Start and stop buttons on a drawing robot each have a case in two halves. This is the front half, through which the push piece comes.

Datum: the face of the circuit board, on the button's axis.

- Rear half: 23.6 mm square outside. It offers a recess 21.6 mm square with 1.5 mm corner radii, 1 mm deep, its floor level with the datum.
- The board is 20.4 mm square and lies loose in the rear half. This part must hold it down.
- Push piece: a skirt 19.2 mm square, between 6.2 and 14.4 mm at rest. On it stands a cross, 15 mm over its round-ended arms, which are 4 mm wide, with an 8 mm round middle. It moves in by 2 mm and must not cock.
- A spring holds it forward with 1.6 N; this part is the stop.
- The two buttons sit 24 mm apart.
- 2 a year, no opening for service.

This half has three jobs: guide, stop and clamp. It is sintered in PA12 with the open side up, and glued to the rear half.

Outside it is 23.6 mm square, which leaves 0.4 mm to the next button. The 2 mm walls make a 19.6 mm square guide, 0.2 mm clear of the skirt on each side. The front is 1.6 mm thick, and its inner face, at 14.4 mm, is the stop. The cross opening has 0.2 mm of play all round. Skirt and opening together guide over almost 10 mm of length, so a push off centre doesn't jam.

At the rear a spigot, 21.4 mm square and 1 mm high, enters the recess with 0.1 mm on each side and lines up the halves for gluing. Its inner edge overlaps the board by 0.4 mm all round and keeps it down.

The front edges are rounded by 1.5 mm for the hand. A shallow groove runs along two sides.

The model, in CadQuery:

```python
"""Button nose."""

import cadquery as cq

U = 8  # diameter of the cross's round middle
CASE = 23.6
CASE_R = 3
BUTTON_NOSE = 16
BUTTON_WALL = 2
BUTTON_FRONT = 1.6
CROSS_SPAN = 15
CROSS_ARM = 4
BUTTON_STEP, STEP_R = 1, 1.5  # the step that lines up the two halves


def rounded_block(side, height, radius, z=0):
    return (
        cq.Workplane("XY", origin=(0, 0, z))
        .rect(side, side)
        .extrude(height)
        .edges("|Z")
        .fillet(radius)
    )


def cross_tip(more=0.0):
    between_centres = CROSS_SPAN - CROSS_ARM
    return (
        cq.Sketch()
        .slot(between_centres, CROSS_ARM + more)
        .slot(between_centres, CROSS_ARM + more, angle=90)
        .circle((U + more) / 2)
        .clean()
    )


def button_nose_room():
    return rounded_block(CASE - 2 * BUTTON_WALL, BUTTON_NOSE - BUTTON_FRONT, 1)


def make_button_nose():
    nose = (
        rounded_block(CASE, BUTTON_NOSE - BUTTON_STEP, CASE_R, z=BUTTON_STEP)
        .faces(">Z")
        .edges()
        .fillet(1.5)
    )
    step = rounded_block(CASE - 2 * BUTTON_STEP - 0.2, BUTTON_STEP, STEP_R)
    cross = cq.Workplane("XY").placeSketch(cross_tip(0.4)).extrude(BUTTON_NOSE)
    # a groove along two opposite sides
    grooves = (
        cq.Workplane("XY", origin=(0, 0, 3))
        .rarray(CASE, 1, 2, 1)
        .rect(1.2, 1.4)
        .extrude(BUTTON_NOSE - 3)
    )
    return nose.union(step).cut(button_nose_room()).cut(cross).cut(grooves)


result = make_button_nose()
```
